The blown HDPE tank of a spray drone has a plain round filler neck, 104 mm outside. Blown walls vary too much to carry a thread, so the neck needs a separate part that does.

With z = 0 at the neck's rim and up positive: the cap has an M112 x 3 internal thread that reaches down to z = -14. It presses two flat seals and a strainer's rim onto the neck's own rim, so nothing else may touch them. The neck is straight down to about z = -24.5, where it begins to flare into the tank.

The cap is turned by hand, many times a day, with gloves on. The joint to the neck has to stay tight and firm in crop chemicals for the machine's life. One per drone, 20,000 a year.

Only HDPE welds soundly to an HDPE neck, and the chemicals rule out relying on glue, so that settles the material. The part is a moulded ring that is welded on.

It spans z = -24 to -4. Ending 4 mm below the rim keeps it clear of the seals, which bear on the neck alone. The bore is 104 mm at the top and opens to 104.4 at the bottom, so the ring slides on and then sits snugly.

The outside is 112 mm, which makes the wall 4 mm. A 3 mm pitch cuts about 1.8 mm into it and leaves 2.2. The cap engages over 10 mm, a little more than three turns, quick to open with gloves. The threaded face is finished by turning after moulding, so it is round whatever the ring has shrunk. A chamfer at the top starts the cap.

At the bottom a flange of 118 mm, 3 mm thick, closes the ring.

The model, in CadQuery:

```python
"""Filler collar. Welded round the neck."""

import cadquery as cq

FILL_D = 104
COLLAR_D = 112
COLLAR_Z = (-24, -4)

(z0, z1), r, bore = COLLAR_Z, COLLAR_D / 2, FILL_D / 2
collar = (
    cq.Workplane("XZ")
    .polyline([
        (bore + 0.2, z0),
        (r + 3, z0),
        (r + 3, z0 + 3),
        (r, z0 + 3),
        (r, z1 - 1),
        (r - 1, z1),
        (bore, z1),
    ])
    .close()
    .revolve(360, (0, 0), (0, 1))
)

result = collar
```
